The upper body of a serving robot is closed by two plastic shells, and the back one must come off for service. At the right shoulder they need a tie between them, and this part is it: fixed in the front shell, with the back shell drawn onto it by an M4 screw from behind, square to the surface.

The tie's axis runs fore and aft, 194 mm to the right of the robot's middle and 1,112 mm above the floor. The sleeve is about 93 mm deep there, with 3 mm walls. A steel arm tube ends below it at 1,100 mm, and a steel plate reaches out to 182 mm from the middle. The only load is the screw's pull and a guest's hand on the shoulder; 200 are needed a year.

Both ends must follow curved shells, which a printed part does without extra work. I use ABS, like the shells, so that it bonds well to the front one.

The body is 18 mm square. That leaves 3 mm above the arm tube and 3 mm beside the steel plate, with good material round the thread. The front end follows the shell with 0.15 mm for adhesive. The rear end stops 0.05 mm inside the back shell, so the screw seats the shell on the post and doesn't bend it inward.

A hole, square to the back's surface and about 8 mm deep, takes a melted-in M4 brass insert 6 mm long, since the screw will be undone at service. It is 5.6 mm wide, to suit the usual M4 insert: a 5 mm hole would be 0.6 mm too tight, and the insert would push molten plastic out under the back shell. The wider hole still leaves over 2 mm of plastic beside the insert. The post is printed lying on its underside, since the screw leans about 27° sideways: it then pulls along the layers and can't split them apart.

The part in build123d (millimetres):

```python
"""Right bodice post."""

import functools
import math
from build123d import *

WALL = 3
BOND = 0.15  # bond line between shells and what is glued into them
DRAFT = 2
BODICE_ROWS = [  # height, drop at the throat; the trunk's half width, flat, front, back and reach; the sleeve's outside, half width, half depth and start angle; the armpit's dent
    (944, 0, 120, 20, 92, 94, 120, 221, 35, 36, 180, 14),
    (965, 0, 127, 31, 94, 95, 127, 222, 36, 38, 180, 14),
    (986, 0, 133, 45, 98, 96, 133, 222, 37, 40, 180, 14),
    (1005, 0, 136, 62, 102, 96, 136, 222, 38, 42, 180, 14),
    (1022, 0, 137, 66, 102, 96, 136, 223, 39, 44, 172, 6),
    (1048, 0, 144, 66, 102, 96, 137, 223, 41, 47, 144, 3),
    (1078, 0, 150, 66, 102, 96, 137, 223, 44, 49, 130, 4),
    (1105, 0, 155, 66, 102, 96, 135, 222, 46, 51, 116, 3),
    (1123, 0, 159, 66, 102, 96, 133, 220, 49, 52, 107, 1),
    (1140, 0, 164, 62, 102, 96, 128, 215, 56, 53, 97, 0),
    (1159, 3, 178, 15, 90, 82, 115, 200, 68, 52, 84, 0),
    (1173, 6, 165, 0, 68, 64, 94, 171, 84, 46, 72, 0),
    (1181, 8, 115, 0, 56, 55, 62, 130, 96, 41, 62, 0),
    (1185, 8, 58, 0, 50, 50, 38, 64, 64, 46, 40, 0),
    (1188, 6, 49, 0, 49, 49, 32, 49, 49, 49, 38, 0),
    (1200, 0, 49, 0, 49, 49, 32, 49, 49, 49, 38, 0),
    (1218, 0, 49, 0, 49, 49, 32, 49, 49, 49, 38, 0)]
CHEST, BACK = -102, 96  # y of the shells' flats, on the chest and on the back
BODICE_POST = 18
BODICE_POST_AT = (194, 1112)
CUT = Mode.SUBTRACT


def sin(angle):
    return math.sin(math.radians(angle))


def cos(angle):
    return math.cos(math.radians(angle))


def block(x0, x1, y0, y1, z0, z1):
    return Solid.make_box(x1 - x0, y1 - y0, z1 - z0, Plane((x0, y0, z0)))


def blend(points, t):
    """The place at t (0 at the first point, 1 at the next) on the fair curve that these points steer."""
    i = min(int(t), len(points) - 2)
    f, b, c = t - i, points[i], points[i + 1]
    a = points[i - 1] if i else [2 * p - q for p, q in zip(b, c)]
    d = points[i + 2] if i + 2 < len(points) else [2 * q - p for p, q in zip(b, c)]
    weights = ((1 - f) ** 3, 4 - 6 * f * f + 3 * f ** 3, 1 + 3 * f + 3 * f * f - 3 * f ** 3, f ** 3)
    return tuple(sum(w * v for w, v in zip(weights, values)) / 6 for values in zip(a, b, c, d))


def faired(points, steps):
    return [blend(points, k / steps) for k in range((len(points) - 1) * steps + 1)]


def lofted(grid, inset):
    """The solid behind a grid of sections that arch toward -y, moved in by inset."""
    grid, wires = [[Vector(p) for p in row] for row in grid], []
    for i, row in enumerate(grid):
        before, after, points = grid[max(i - 1, 0)], grid[min(i + 1, len(grid) - 1)], []
        for k, point in enumerate(row):
            inward = (after[k] - before[k]).cross(row[min(k + 1, len(row) - 1)] - row[max(k - 1, 0)]).normalized()
            if i in (0, len(grid) - 1):  # the end sections stay flat
                across = (row[-1] - row[0]).cross(Vector(0, 1, 0)).normalized()
                inward -= across * inward.dot(across)
                inward /= inward.dot(inward)
            points.append(point + inward * inset)
        wires.append(Wire([Edge.make_spline(points, parameters=list(range(len(points)))), Edge.make_line(points[-1], points[0])]))
    return Solid.make_loft(wires)


def bodice_section(row, rear):
    """The points that steer one level of the bodice: trunk, armpit and sleeve."""
    z, drop, a, flat, front, back, reach, outside, sa, sb, start, dent = row
    trunk = [(x := reach * sin(10 * k), (back if rear else front) * math.sqrt(1 - (max(x - flat, 0) / (a - flat)) ** 2)) for k in range(10)]
    swell = 3 / (2 + cos(start / 5))
    sleeve = [(outside - sa + sa * swell * cos(start * k / 5), sb * swell * sin(start * k / 5)) for k in (5, 4, 3, 2, 1)]
    (x0, y0), (x1, y1) = trunk[-1], sleeve[0]
    armpit = [(x0 + (x1 - x0) * f, y0 + (y1 - y0) * f - dent) for f in (1 / (3 + dent / 2), 1 - 1 / (3 + dent / 2))]
    step = sleeve[-1][1] / 2
    lean = max((outside - sleeve[-1][0]) / 5, step * sin(DRAFT) * 1.5)
    side = [(outside - lean, step), (outside, 0), (outside + lean, -max(step, 1.5 * dent, 9))]
    half = [(x, -y, z - (0 if rear else drop * max(y / front, 0) ** 2)) for x, y in trunk + armpit + sleeve + side]
    return [(-x, y, z) for x, y, z in half[:0:-1]] + half


@functools.cache
def bodice_body(rear, inset=0):
    """A half of the bodice with its sleeves, facing -y."""
    levels = [faired(bodice_section(row, rear), 2) for row in BODICE_ROWS]
    return lofted(list(zip(*(faired(column, 4) for column in zip(*levels)))), inset)


def bodice_spot(rear, row, place):
    """A plane on the outside of the bodice's half, its z pointing out; row and place count the levels and their points, with fractions."""
    def point(v, u):
        return Vector(blend([blend(bodice_section(each, rear), u) for each in BODICE_ROWS], v))

    around = point(row, place + 0.01) - point(row, place - 0.01)
    return Plane(point(row, place), around, around.cross(point(row + 0.01, place) - point(row - 0.01, place)))


def reached(rising, value, low, high):
    """Where a rising function has this value."""
    for _ in range(18):
        middle = (low + high) / 2
        low, high = (middle, high) if rising(middle) < value else (low, middle)
    return middle


TURNED = Rot(0, 0, 180)
LAST_PLACE = len(bodice_section(BODICE_ROWS[0], True)) - 1
POST_ROW = reached(lambda row: bodice_spot(True, row, LAST_PLACE / 2).origin.Z, BODICE_POST_AT[1], 1, len(BODICE_ROWS) - 2)
POST_PLACE = reached(lambda place: bodice_spot(True, POST_ROW, place).origin.X, BODICE_POST_AT[0], LAST_PLACE / 2, LAST_PLACE - 1)
POST_SPOTS = [bodice_spot(True, POST_ROW, place) for place in (LAST_PLACE - POST_PLACE, POST_PLACE)]  # left and right, once the back is turned


def holes(diameter, *places, depth=40):
    """Drills the piece in hand at these places, along their z, half the depth to each side."""
    with Locations(*places):
        Cylinder(diameter / 2, depth, mode=CUT)


def make_left_bodice_post():
    """Bonded into the front of the shoulder; a screw draws the back down on it."""
    (x, z), half = BODICE_POST_AT, BODICE_POST / 2
    with BuildPart() as post:
        add(bodice_body(False, WALL + BOND) & block(x - half, x + half, CHEST, 0, z - half, z + half))
        add(bodice_body(True, WALL + 0.05).moved(TURNED) & block(x - half, x + half, 0, BACK, z - half, z + half))
        holes(5.6, TURNED * POST_SPOTS[0].location, depth=22)  # M4 heat-set insert
    return post.part


with BuildPart() as post:
    add(make_left_bodice_post())
    mirror(about=Plane.YZ, mode=Mode.REPLACE)

result = post.part
```
